The bottom bearing of an upright shaft needs a seat in the floor of an oil-filled gearbox. Heights are from the gearbox's base, which stands on a flat bed. The floor has a recess 107 mm across and 10 deep, then an 80 H7 bore up to the oil chamber at 24. The bearing's outer ring, 62 mm across, must sit from 28 to 42. A cap below it, screwed in with an M70 x 1.5 thread 9 mm long, pushes the ring upward to set preload, and must be locked by a tool that reaches in sideways at height 5. Old oil has to drain from under the bearing to the chamber. The load is 5.1 kN down and 1.8 kN sideways; 600 a year.

The load pulls the part downward out of the floor, so six M5 screws on a 92 mm circle hold its flange; each takes 850 N of it. The flange is 106 across and its underside lies 0.3 mm above the bed, with the heads sunk, so the gearbox rests on its own base.

A 79.98 mm spigot carries the side load into the housing bore and rises to 44, past the bearing ring. Its 62 mm bore leaves 9 mm of wall. Below it comes the M70 x 1.5 thread with a relief, so the tap or tool can run out.

An O-ring groove at 15 seals the bore. Four 4 mm holes centred at 26 open level with the chamber's floor and drain the bearing. A radial M5 hole at height 5, between two screws, takes the cap's set screw.

Iron, sand cast with stock, suits this ring shape. The spigot is turned first and then holds it true for the seat and thread.

The part in build123d (millimetres):

```python
"""Lower carrier."""

import math
from collections import namedtuple
from build123d import *

EDGE = 1
BREAK = 0.5
SLIP = 0.02
FLOOR = 24
LOWER_BORE_D = 80
Tap = namedtuple("Tap", "d pitch depth drilled")
LOCK_TAP = Tap(5, 0.8, 20, 22)
Screw = namedtuple("Screw", "d length head key hole cbore sink")
COVER_SCREW = Screw(5, 12, 8.5, 4, 5.5, 10, 5.2)
Bearing = namedtuple("Bearing", "bore od width cone cup corner roller rollers angle lean apex reach")
SMALL = Bearing(30, 62, 17.25, 16, 14, 1, 7.5, 16, 13.856, 11.927, -100.123, 111.295)  # 30206
GLAND_W = 2.65
GLAND_DEPTH = 1.6
RELIEF_W = 2.65
RETAINER_D = 70
RETAINER_THREAD = 9
CARRIER_D, CARRIER_CIRCLE, CARRIER_SINK, CARRIER_TOP, SUNK, LOCK_Z, OIL_HOLE = 106, 92, 10, 44, 0.3, 5, 4
CARRIER_GLAND_Z = 15
CAP_SEAT = SUNK + RETAINER_THREAD + RELIEF_W
CARRIER_OUT = [(LOWER_BORE_D - SLIP, CARRIER_TOP, EDGE), (LOWER_BORE_D - SLIP, CARRIER_SINK),
               (CARRIER_D, CARRIER_SINK), (CARRIER_D, SUNK, BREAK)]
CARRIER_IN = [(RETAINER_D, SUNK, BREAK), (RETAINER_D, CAP_SEAT), (SMALL.od, CAP_SEAT, EDGE), (SMALL.od, CARRIER_TOP, 2 * EDGE)]
Radial = namedtuple("Radial", "circle z count d depth")
OIL_WAYS = Radial(LOWER_BORE_D, FLOOR + OIL_HOLE / 2, 4, OIL_HOLE, 11)
CARRIER_SCREWS = list(PolarLocations(CARRIER_CIRCLE / 2, 6, 90))
FLIP = Rot(0, 180, 0)


def half_section(rows):
    """The half section of a turned piece, with its chamfers and fillets."""
    with BuildSketch(Plane.XZ) as sketch:
        Polygon(*[(row[0] / 2, row[1]) for row in rows], align=None)
        for d, z, size in (row for row in rows if len(row) == 3):
            corner = sketch.vertices().sort_by_distance((d / 2, z, 0))[0]
            chamfer(corner, size) if size > 0 else fillet(corner, -size)
    return sketch.sketch


def drill_round(holes):
    with PolarLocations(holes.circle / 2, holes.count), Locations(Pos(0, 0, holes.z) * Rot(0, 90, 0)):
        Hole(holes.d / 2, holes.depth)


def counterbore(screw):
    CounterBoreHole(screw.hole / 2, screw.cbore / 2, screw.sink)


def groove(d, z, depth=GLAND_DEPTH, width=GLAND_W):
    """Cuts a groove in diameter d from z upward; a negative depth goes outward from a bore."""
    mouth, floor = d + math.copysign(BREAK, depth), d - 2 * depth
    revolve(half_section([(floor, z), (mouth, z), (mouth, z + width), (floor, z + width)]), Axis.Z, mode=Mode.SUBTRACT)


with BuildPart() as carrier:
    revolve(half_section(CARRIER_OUT + CARRIER_IN), Axis.Z)
    groove(LOWER_BORE_D, CARRIER_GLAND_Z)
    groove(RETAINER_D, CAP_SEAT - RELIEF_W, -BREAK, RELIEF_W)
    drill_round(OIL_WAYS)
    with Locations(Pos(CARRIER_D / 2, 0, LOCK_Z) * Rot(0, 90, 0)):
        Hole(LOCK_TAP.d / 2, LOCK_TAP.depth)
    with Locations(Pos(0, 0, SUNK) * FLIP), Locations(*CARRIER_SCREWS):
        counterbore(COVER_SCREW)

result = carrier.part
```
